A driverless truck has a lamp in each shoulder of its plastic cover, and this is the window of the left one, seen from the front, which has to spread the light of six LEDs evenly and close the opening. The cover is 3.5 mm thick, curved, and slopes at about 45°; in the plane of that slope, from the opening's lowest inner corner (outward/up), the corners are at 0/0, 40/9, 68/69, 84/123, 47/120 and 25/61 mm, rounded to 60 mm at 68/69 and 25/61 and to 5 mm at the others. The LED board lies about 30 mm behind the cover's surface at its middle and upper screw but only about 17 mm at its lower screw, centred at 43/63 and leaning 68° from the outward direction, with two 2.9 mm tapping screws 100 mm apart; the lamp gets knocks and wiping in dry halls, and 300 are needed a year.

The lens must pass light but hide the single LEDs, and it must not crack when knocked. Opal polycarbonate passes light and takes knocks, and it hides LEDs that lie far enough behind it. At its lower screw the board is only about 13 mm behind the face, half as far as at its middle, so whether the single LEDs stay hidden there and the light is even has to be seen on a lit sample. Injection moulding gives the curved face, the rim and the board's posts in one piece.

The face is 3 mm thick and lies flush with the cover's outer surface, so nothing catches a cloth. Behind it a rim 2.5 mm thick runs round the opening. A flange reaches about 4 mm past the opening's edge on the inside, 0.1 mm behind the cover to leave room for adhesive. The lens therefore goes in from behind, with no screws showing. A blow from outside is held by the flange's glue alone, so that joint has to be tested.

Two tapered posts, 100 mm apart, reach back to the board. Their pilot holes take the tapping screws directly and end short of the face.

The walls have 1° of draft along the slope's normal, so the lens leaves its tool in one straight pull.

The model, in FreeCAD:

```python
"""Far lens: the left one, seen from the front. It is drawn as the near lens, its twin on the right, and mirrored.

It stands in the truck's own axes: x across from the truck's middle, y to the rear, z up from the floor.
The opening's lowest inner corner is at x = -356, 547 up the SLOPE plane.
"""

import math
import FreeCAD as App
import Part
from FreeCAD import Vector

SIDES = (1, -1)
BACK_Y = -140
SEAM_TOP = 1286
COVER_T = 3.5
COVER_DRAFT = 1.1
BOND = 0.1
COVER_BANDS = [[(240, 463, -544, 1315, 47), (880, 463, -531, 1315, 62)],
               [(890, 463, -531, 1315, 57), (902, 463, -530.5, 1315, 46), (914, 463, -530, 1315, 35), (924, 463, -530, 1315, 30)],
               [(1052, 463, -527, 1315, 30)],
               [(1064, 463, -524.5, 1315, 37), (1076, 463, -520, 1315, 53), (1088, 463, -515, 1315, 69), (1100, 463, -512, 1315, 76)],
               [(1165, 463, -503, 1315, 78), (1228, 463, -489, 1315, 82)],
               [(1248, 463, -474, 1550, 83)],
               [(1286, 461, -455, 1550, 90), (1317, 455, -427, 1550, 90), (1338, 443, -398, 1550, 84), (1346, 429, -378, 1550, 78), (1349, 412, -358, 1550, 70)]]
SLOPE = App.Placement(Vector(0, 0, 0), App.Rotation(Vector(1, 0, 0), 45))  # the lamps' openings are cut square to this plane
LAMP_EDGE = [(356, 547), (396, 556), (424, 616), (440, 670), (403, 667), (381, 608)]
LAMP_AT = (399, 610)
LAMP_TURN = 68
LAMP_BACK = 1158
LAMP_SCREW = 50
LENS_T, LENS_DRAFT = 3, 1


def outline(points, z, grown=0):
    """A polygon, counter-clockwise and grown outward; a third number is the radius of that corner."""
    corners = []
    for k, (x, y, radius) in enumerate(points):
        before, after = points[k - 1], points[(k + 1) % len(points)]
        come = Vector(x - before[0], y - before[1], 0).normalize()
        go = Vector(after[0] - x, after[1] - y, 0).normalize()
        out1, out2 = Vector(come.y, -come.x, 0), Vector(go.y, -go.x, 0)
        middle = (out1 + out2).normalize()
        bend = radius if come.cross(go).z > 0 else -radius  # negative at a hollow corner
        start = Vector(x, y, z) - come * (radius * math.tan(come.getAngle(go) / 2))
        centre = start - out1 * bend
        corners.append([centre + out * (bend + grown) for out in (out1, middle, out2)])
    edges = []
    for corner, following in zip(corners, corners[1:] + corners[:1]):
        edges.append(Part.Arc(*corner).toShape())
        edges.append(Part.LineSegment(corner[2], following[0]).toShape())
    return Part.Wire(edges)


def cover_section(z, half, nose, front_r, corner_r, rear, pitch):
    """A section of the cover, tilted about its nose by pitch; its sides open toward the rear by the forming draft."""
    draft = math.radians(COVER_DRAFT)
    turn = math.asin((half - corner_r) / (front_r - corner_r))
    x1, y1 = front_r * math.sin(turn), nose + front_r * (1 - math.cos(turn))
    x2, y2 = half - corner_r * (1 - math.cos(draft)), y1 + corner_r * (math.cos(turn) - math.sin(draft))
    x3 = x2 + (rear - y2) * math.tan(draft)
    middle = (turn - math.pi / 2 - draft) / 2
    xm = half - corner_r + corner_r * math.cos(middle)
    ym = y1 + corner_r * (math.cos(turn) + math.sin(middle))
    wire = Part.Wire([
        Part.Arc(Vector(-x1, y1, z), Vector(0, nose, z), Vector(x1, y1, z)).toShape(),
        Part.Arc(Vector(x1, y1, z), Vector(xm, ym, z), Vector(x2, y2, z)).toShape(),
        Part.LineSegment(Vector(x2, y2, z), Vector(x3, rear, z)).toShape(),
        Part.LineSegment(Vector(x3, rear, z), Vector(-x3, rear, z)).toShape(),
        Part.LineSegment(Vector(-x3, rear, z), Vector(-x2, y2, z)).toShape(),
        Part.Arc(Vector(-x2, y2, z), Vector(-xm, ym, z), Vector(-x1, y1, z)).toShape(),
    ])
    wire.rotate(Vector(0, nose, z), Vector(1, 0, 0), pitch)
    return wire


def skin(depth=0):
    """The body's outer shape as one solid, or what lies so deep inside it."""
    rows, wires = [row for band in COVER_BANDS for row in band], {}
    for k, (z, half, nose, front_r, corner_r) in enumerate(rows):
        below, above, top = rows[max(k - 1, 0)], rows[min(k + 1, len(rows) - 1)], k == len(rows) - 1
        lean, tuck = math.atan2(above[2] - below[2], above[0] - below[0]), math.atan2(below[1] - above[1], above[0] - below[0])
        drop = depth if top or k == 0 else depth * math.sin(lean)
        nose_in, half_in = (depth - drop * math.sin(lean)) / math.cos(lean), (depth - drop * math.sin(tuck)) / math.cos(tuck)
        pitch = COVER_DRAFT * min(1, max(0, z - SEAM_TOP) / 50)
        wires[z] = cover_section(z - drop, half - half_in, nose + nose_in, front_r - depth, corner_r - depth, BACK_Y + 20 + depth, pitch)
    bands = [[wires[row[0]] for row in (COVER_BANDS[k - 1][-1:] if k else []) + band] for k, band in enumerate(COVER_BANDS)]
    faces = [face for band in bands for face in Part.makeLoft(band, False, False, False, 8).Faces]
    shell = Part.makeCompound(faces + [Part.Face(bands[0][0]), Part.Face(bands[-1][-1])])
    shell.sewShape()
    return Part.Solid(shell)


def lamp_window(z, grown=0):
    return outline([(x, v, 60 if abs(v - 610) < 20 else 5) for x, v in LAMP_EDGE], z, grown)


def lamp_place():
    """The back of a lamp, where its board is screwed on."""
    return SLOPE * App.Placement(Vector(LAMP_AT[0], LAMP_AT[1], LAMP_BACK), App.Rotation(Vector(0, 0, 1), LAMP_TURN))


def lamp_plug(grown, depth, draft):
    """The near lamp's window, drawn out from behind with draft until it lies so deep under the skin."""
    back, length = LAMP_BACK - 10, 60
    front_grown = grown - length * math.tan(math.radians(draft))
    plug = Part.makeLoft([lamp_window(back, grown), lamp_window(back + length, front_grown)], True, True)
    plug.Placement = SLOPE
    return plug.common(skin(depth))


def lamp_posts(radius1, radius2, depth):
    """A cone at each of the lamp's screws, ending so deep under the skin."""
    cones = []
    for s in SIDES:
        cone = Part.makeCone(radius1, radius2, 40)
        cone.Placement = lamp_place() * App.Placement(Vector(s * LAMP_SCREW, 0, 0), App.Rotation())
        cones.append(cone)
    return Part.makeCompound(cones).common(skin(depth))


def make_near_lens():
    """Opal, so that it spreads the light. Stands in the cover's window from behind; its flange is bonded to the cover."""
    bosses = lamp_posts(2.6, 3.1, LENS_T / 2)
    pilots = lamp_posts(1.25, 0.85, COVER_T + BOND)
    part = lamp_plug(0, 0, LENS_DRAFT)
    part = part.fuse(lamp_plug(3.6, COVER_T + BOND, -LENS_DRAFT))
    part = part.cut(skin(COVER_T + 2.5))
    part = part.cut(lamp_plug(-2.5, LENS_T, LENS_DRAFT))
    part = part.fuse(bosses)
    return part.cut(pilots)


result = make_near_lens().mirror(Vector(0, 0, 0), Vector(1, 0, 0))
Part.show(result)
```
